- Fixed front part of a robot vacuum's round top. It covers the lid's hinges and frames the button.
- Datum: body centre; x forward, y left, z up from the floor.
- The lid continues the same disc: radius 137.5, top at z 75, straight edge at x 60.7.
- The shell's deck below is at z 71. It has six round pockets, 5.7 wide with floors at z 66.3 and a 2.6 hole in each, at (69, ±83.5), (65.5, ±108.5) and (121, ±12.5). Screws 2.2 x 6.5 have their heads 1.6 below those floors.
- Two hinge pins, 2 x 16, lie along y in open troughs at x 73, z 66.5, centred on y ±98. The lid's arms take the middle 10 mm. The pins must not lift out.
- Fully open, the lid leans its arms on this part at x 61.3, z 71.1.
- Button cap: 34 x 16 with round ends, centred on x 100.
- Visible, wiped with a damp cloth; 50,000 a year.

This is a visible cover with many small duties underneath, so I mould it in ABS with everything on one side. The plate is 2.4 mm thick, flush with the lid, and leaves a 0.6 mm gap at the straight edge.

Six bosses reach down to the pocket floors. Screws from below bite 4.9 mm into them and stop short of the plate, so nothing shows on top.

The open lid pushes on the straight edge. A rib 1.4 mm thick runs along it from y −105 to 105 and deepens it to z 71.1, just above the deck, so the arms meet a stiff edge and not a thin lip. A longer rib would pass only 0.3 mm from the two outermost bosses, and the mould's steel between them would be a blade 1.5 mm high that soon breaks. Ending at y ±105, the rib leaves 2 mm of steel and still backs the arms, which reach y ±103.

Beside each lid arm stand two small posts that end 0.1 mm above the hinge pin. They keep the pins in their open troughs, which saves separate clips. The button's opening leaves about 0.2 mm at the cap's sides and 0.4 at its ends.

The part in CadQuery (millimetres):

```python
"""Front panel."""

import cadquery as cq

HEIGHT = 75
DRAFT = 1
DECK_Z = 71
FAR = 200
SMALL_PILOT = 1.75
SMALL_BOSS = 4.8
PIN_D = 2
TOP_R, TOP_T, SPLIT_X, SPLIT_GAP = 137.5, 2.4, 61, 0.6
TOP_Z = HEIGHT - TOP_T
HINGE_X = 73
HINGE_Z = 66.5
HINGE_Y = 98
HINGE_W = 10
PANEL_X, PANEL_RIB_Z = SPLIT_X + SPLIT_GAP / 2, DECK_Z + 0.1  # the open lid's spokes meet this edge of the panel
PANEL_SCREWS, PANEL_BOSS_Z = [(69, 83.5), (65.5, 108.5), (121, 12.5)], 66.3
BUTTON_X = 100
BUTTON_L = 34
BUTTON_W = 16


def pairs(points):
    """Each point and its mirror image on the right side."""
    return [(x, side * y) for x, y in points for side in (1, -1)]


SIDES = (1, -1)
UNDERSIDE = cq.Plane(origin=(0, 0, TOP_Z), xDir=(1, 0, 0), normal=(0, 0, -1))


def top_plate():
    return cq.Workplane("XY", origin=(0, 0, TOP_Z)).circle(TOP_R).extrude(TOP_T).faces(">Z").edges().fillet(0.8)


ahead = cq.Workplane("XY", origin=(PANEL_X, 0, 0)).box(FAR, 2 * FAR, FAR, centered=(False, True, False))

bosses = (
    cq.Workplane(UNDERSIDE)
    .pushPoints(pairs(PANEL_SCREWS))
    .circle((SMALL_BOSS + 0.2) / 2)
    .extrude(TOP_Z - PANEL_BOSS_Z, taper=DRAFT)
)

# backs the lid's arms, and ends 2 short of the outermost bosses
rib = cq.Workplane("XY", origin=(PANEL_X, 0, PANEL_RIB_Z)).box(
    1.4, 2 * (HINGE_Y + 7), TOP_Z - PANEL_RIB_Z, centered=(False, True, False)
)

# these hold the hinge pins down
pin_stops = (
    cq.Workplane(UNDERSIDE)
    .pushPoints(pairs([(HINGE_X, HINGE_Y + k * (HINGE_W / 2 + 1.9)) for k in SIDES]))
    .rect(1.6, 2.6)
    .extrude(TOP_Z - (HINGE_Z + PIN_D / 2 + 0.1), taper=DRAFT)
)

button = (
    cq.Workplane("XY", origin=(BUTTON_X, 0, TOP_Z))
    .slot2D(BUTTON_L + 0.7, BUTTON_W + 0.4)
    .extrude(TOP_T)
)

pilots = (
    cq.Workplane(UNDERSIDE)
    .pushPoints(pairs(PANEL_SCREWS))
    .circle(SMALL_PILOT / 2)
    .extrude(TOP_Z - 60)
)

result = (
    top_plate()
    .intersect(ahead)
    .union(bosses)
    .union(rib)
    .union(pin_stops)
    .cut(button)
    .cut(pilots)
)
```
